- Datum: the flat end face of a linear axis, x = 0, with the motor towards −x. The ball screw's centre is at z 35, y 0.
- Job: hold a servo motor in line with the screw, and clamp the screw's thrust bearings.
- Bearings: 28 mm outside. They and a shim, about 0.5 mm and picked at assembly, stand 2.5 mm out of the end face, which has four M5 threads on 30 x 30 round the screw.
- A 22 mm locknut on the screw ends at x −19.
- Motor: 80 mm square flange, 70 mm pilot 3 mm high, four M6 on a 90 mm circle, shaft 30 long, mass 2.1 kg.
- Coupling: 34 mm diameter, 40 long, with clamp screws that must be reached after assembly.
- One axis stands on a stone bed, whose face is z = 0 and ends at x −55.
- Loads: 2,150 N of screw thrust, 3.8 N m of motor torque.
- Yearly need: 300.

Locknut, coupling and a little air set the length. The nut ends at −19, the coupling fills −24 to −64, and a 10 mm motor wall follows, so the bracket is 75 mm long.

I mill it from 80 mm square 6061 bar, because the motor flange then equals the bar's section and needs no extra stock. Both bored faces are cut first, then the bay. The coupling takes up what the two bores are out of line.

The inner wall has a 28 mm seat, 2.5 mm deep, that centres on the projecting bearing and presses on its outer ring. Seat and projection are both 2.5 mm, so the shim is picked a little thick to make sure of the clamp. A 23 mm hole lets the locknut through. Four M5 screws share the thrust, about 540 N each.

The bay is open at the top and sides, so a hex key reaches the coupling. The floor, 13 mm thick, starts at z 1 to clear the bed. The motor wall goes down to z −5, which is possible because it starts at x −65, 10 mm past the bed's edge. The two lower motor threads are drilled 15 mm deep, 5 mm past that wall, and there they would break out of the floor's underside: the thread by 0.8 mm, the drill by 0.3 mm. So below the floor the wall has a foot 16 mm thick, which closes both holes in. It starts at x −59, still 4 mm past the bed's edge. The screws hold in the wall's own 10 mm, as the upper two do.

CAD program (build123d, mm):

```python
"""Motor bracket."""

import math
from functools import cache
from build123d import *

SIDES = (-1, 1)
RIGHT = (1, 0, 0)
LEFT = (-1, 0, 0)
PITCH = {3: 0.5, 4: 0.7, 5: 0.8, 6: 1, 8: 1.25, 10: 1.5, 16: 2}
CLEAR = {3: 3.4, 4: 4.5, 5: 5.5, 6: 6.6, 8: 9, 10: 11}
LEAD_IN = 0.5
SCREW_Z = 35
THRUST_BEARING, THRUST_SEAT, THRUST_SHOULDER = (12, 28, 8), 14, 23  # 7001
THRUST_SHIM = (20, 27.9, 0.5)
BRACKET_L, BRACKET_T, BRACKET_FLOOR, BRACKET_TOP, BRACKET_HOLES, BRACKET_BORE = 75, 10, (1, 14), 66, 30, 56
BRACKET_FOOT = 16  # the motor wall is so thick under the floor, to close in the lower motor holes
MOTOR_SIZE = 80
MOTOR_PILOT = 70
MOTOR_PCD = 90


def grid(a, b, at=(0, 0)):
    """The four corners of a hole pattern a x b."""
    return [(at[0] + sa * a / 2, at[1] + sb * b / 2) for sa in SIDES for sb in SIDES]


def square_on(pcd):
    return grid(pcd / math.sqrt(2), pcd / math.sqrt(2))


def both(size, at=0):
    return at - size / 2, at + size / 2


def mean(pair):
    return sum(pair) / 2


def span(pair):
    return pair[1] - pair[0]


def facing(point, way):
    return Plane(origin=point, z_dir=way).location


def boss(points, way, d, length, mode=Mode.ADD):
    with Locations(*[facing(p, way) for p in points]):
        Cylinder(d / 2, length, align=(Align.CENTER, Align.CENTER, Align.MIN), mode=mode)


def drill(points, way, d, depth):
    boss(points, way, d, depth, Mode.SUBTRACT)


def tap(points, way, m, depth):
    """A blind thread, drilled three pitches deeper."""
    drill(points, way, m, depth)
    drill(points, way, m - PITCH[m], depth + 3 * PITCH[m])


def seat(point, way, d, depth):
    """A bored seat with its lead-in chamfer."""
    drill([point], way, d, depth)
    with Locations(facing(point, way)):
        Cone(d / 2 + LEAD_IN, d / 2, LEAD_IN, align=(Align.CENTER, Align.CENTER, Align.MIN), mode=Mode.SUBTRACT)


def blank(a, b, r=0):
    """A rectangle between limits, in the sketch that is open."""
    with Locations((mean(a), mean(b))):
        RectangleRounded(span(a), span(b), r) if r else Rectangle(span(a), span(b))


BRACKET_SCREWS = grid(BRACKET_HOLES, BRACKET_HOLES, (0, SCREW_Z))
MOTOR_SCREWS = [(y, SCREW_Z + z) for y, z in square_on(MOTOR_PCD)]


@cache
def make_motor_bracket():
    """Open at the top and sides. Its inner wall clamps the thrust bearings, and is centred by the outer one. The coupling takes up what the two seats are out of line."""
    low, floor = BRACKET_FLOOR
    with BuildPart() as bracket:
        with BuildSketch(Plane.XZ):
            blank((-BRACKET_L, 0), (low, floor))
            blank((-BRACKET_T, 0), (low, BRACKET_TOP))
            blank((-BRACKET_L, BRACKET_T - BRACKET_L), both(MOTOR_SIZE, SCREW_Z))
            blank((-BRACKET_L, BRACKET_FOOT - BRACKET_L), (SCREW_Z - MOTOR_SIZE / 2, floor))
        extrude(amount=MOTOR_SIZE / 2, both=True)
        seat((0, 0, SCREW_Z), LEFT, THRUST_BEARING[1], 2 * THRUST_BEARING[2] + THRUST_SHIM[2] - THRUST_SEAT)
        drill([(0, 0, SCREW_Z)], LEFT, THRUST_SHOULDER, BRACKET_T)
        drill([(0, y, z) for y, z in BRACKET_SCREWS], LEFT, CLEAR[5], BRACKET_T)
        seat((-BRACKET_L, 0, SCREW_Z), RIGHT, MOTOR_PILOT, 3.5)  # H7 for the 80-frame servo's pilot
        drill([(-BRACKET_L, 0, SCREW_Z)], RIGHT, BRACKET_BORE, BRACKET_T + 1)
        drill([(-BRACKET_L, y, z) for y, z in MOTOR_SCREWS if z > SCREW_Z], RIGHT, 6, BRACKET_T)
        tap([(-BRACKET_L, y, z) for y, z in MOTOR_SCREWS if z < SCREW_Z], RIGHT, 6, 12)
    return bracket.part


result = make_motor_bracket()
```
